Each battery box has four power terminals, and we build 3,000 boxes a year, so we need 12,000 of these. The part takes 100 A from a copper link inside the case up to the installer's cable outside.

Heights are from the top of the steel plate that carries the terminal. The cable's M8 lug lies flat at +14 mm. The link, 3 mm thick, is bolted on from below at -28 mm. Both joints use M8 x 16 bolts with 3.6 mm of washers, and the upper bolt is sometimes tightened with no lug under it.

A nylon body is moulded round the part from +12 to -26 mm, and the mould seals on the bare ends. The body is 22 mm across, tapering to 21.5 at the bottom; leave at least 2.5 mm of nylon all round. Neither a pull on the cable nor the tightening of a bolt may loosen the part in the nylon. It is used indoors, at 0 to 40 °C.

Everything here is round, so the pin is turned from copper ETP bar and tinned to keep its contact faces from oxidising. It is 16 mm in diameter and 42 mm long, which reaches from lug to link and leaves 2 mm bare at each end for the mould.

Both ends are alike, so it can't go into the mould upside down. Each is tapped M8 for 15 mm. A bolt with no lug goes 16 - 3.6 = 12.4 mm deep and does not bottom. The drill runs on to 18.5 mm, as room for the tap. About 2.5 mm of copper stays between the two drill points, so a pin 3 mm shorter would join the holes.

Halfway along, a waist narrows to 14 mm. Nylon fills it and stops the pin from sliding out. If the cylinders on either side were smooth, a bolt could turn the pin in the nylon. So each has a straight knurl of 0.8 mm pitch, rolled from 5 to 15 mm from the pin's middle. It is at most 16.4 mm across, and leaves the ends smooth for the mould.

The smallest section, beside the waist, is about 145 mm², or 0.7 A/mm². The nylon is still 2.6 mm thick at its thinnest, over the lower knurl.

The part in OpenSCAD (millimetres):

```openscad
// Terminal pin. Alike at both ends, each tapped for the bolt of a lug M8.
// The origin is the pin's middle, 7 mm below the top of the steel plate; z points up.

$fn = 96;

M8 = 8;
PIN_D = 16;
PIN_L = 42;
PIN_EDGE = 0.3;
PIN_THREAD = 15;
PIN_CORE = 6.8;
PIN_DRILL = 18.5;
DRILL_POINT = 140;
WAIST_D = 14;
WAIST_FLOOR = 2;
WAIST_L = 7;
KNURL = [5, 15];  // from the pin's middle, on each side
KNURL_D = 16.4;
KNURL_PITCH = 0.8;

eps = 0.01;
end = PIN_L / 2;
core = PIN_CORE / 2;
tip = end - PIN_DRILL - core / tan(DRILL_POINT / 2);

// Revolves a half profile together with its mirror image.
module revolve_both_ends() {
    rotate_extrude()
        union() {
            children();
            mirror([0, 1]) children();
        }
}

// The upper straight knurl. Rolling raises its ridges as far as it sinks the grooves.
module knurl() {
    teeth = round(PI * KNURL_D / KNURL_PITCH);
    translate([0, 0, KNURL[0]])
        linear_extrude(height = KNURL[1] - KNURL[0])
            polygon([
                for (k = [0 : 2 * teeth - 1])
                    let (r = k % 2 == 0 ? KNURL_D / 2 : PIN_D - KNURL_D / 2)
                    [r * cos(180 * k / teeth), r * sin(180 * k / teeth)]
            ]);
}

// The terminal pin before it is drilled.
module pin_blank() {
    revolve_both_ends()
        polygon([
            [0, 0],
            [WAIST_D / 2, 0],
            [WAIST_D / 2, WAIST_FLOOR / 2],
            [PIN_D / 2, WAIST_L / 2],
            // Room that the knurl fills
            [PIN_D / 2, KNURL[0] + eps],
            [WAIST_D / 2, KNURL[0] + eps],
            [WAIST_D / 2, KNURL[1] - eps],
            [PIN_D / 2, KNURL[1] - eps],
            [PIN_D / 2, end - PIN_EDGE],
            [PIN_D / 2 - PIN_EDGE, end],
            [0, end]
        ]);
    knurl();
    mirror([0, 0, 1]) knurl();
}

difference() {
    pin_blank();
    revolve_both_ends()
        polygon([
            [0, end + eps],
            [0, tip],
            [core, end - PIN_DRILL],
            [core, end - PIN_THREAD],
            [M8 / 2, end - PIN_THREAD],
            [M8 / 2, end + eps]
        ]);
}
```
